A robot that may be flipped over must never suck air into its oil pump. Please design the pipe that draws the oil from its tank.

The tank is a closed cylinder, 96 mm inside and 176 mm long inside, about 1.3 litres. It holds between 0.95 and 1.1 litres as the cylinder moves. A brass fitting in one end cap points straight at the tank's middle. Your pipe goes into its socket, 10.1 mm wide and 12 mm long; the stop at the socket's end is 148 mm from the tank's middle. Beyond the stop the way to the pump is 8 mm wide. On the tank side of the socket the fitting is bored 12 mm, and the return oil flows into the tank through that bore, around your pipe. The pump draws 5 l/min; up to 6.7 l/min comes back, while the cylinder's rod goes in. We need one a year.

The tank is never less than about three quarters full, so its middle stays under oil in every attitude. Lying on its side it still has 18 mm or more of oil above it. The pipe therefore runs straight from the stop to the middle: 148 mm.

The socket sets 10 mm outside. That leaves a 1 mm ring in the 12 mm bore, 35 mm² for the returning oil, or 3.2 m/s at the most. A wall of 1 mm gives an 8 mm bore, the same as the way behind the stop, so there is no step in the suction line, and the oil moves at 1.7 m/s.

It is mild steel tube, sawn to length. Steel takes solder to the brass fitting, and the pipe carries no load but its own weight.

The part in FreeCAD (millimetres):

```python
"""Pick-up pipe. From the stop in the brass fitting, at z = 0, to the tank's middle, which is 18 mm or more under the oil whichever way up the robot lies."""

import FreeCAD as App
import Part
from FreeCAD import Vector

PICK_UP = (10, 1, 148)

d, wall_t, long = PICK_UP
base = Vector(0, 0, -long)
outside = Part.makeCylinder(d / 2, long, base)
inside = Part.makeCylinder(d / 2 - wall_t, long, base)
pipe = outside.cut(inside)

result = pipe
Part.show(result)
```
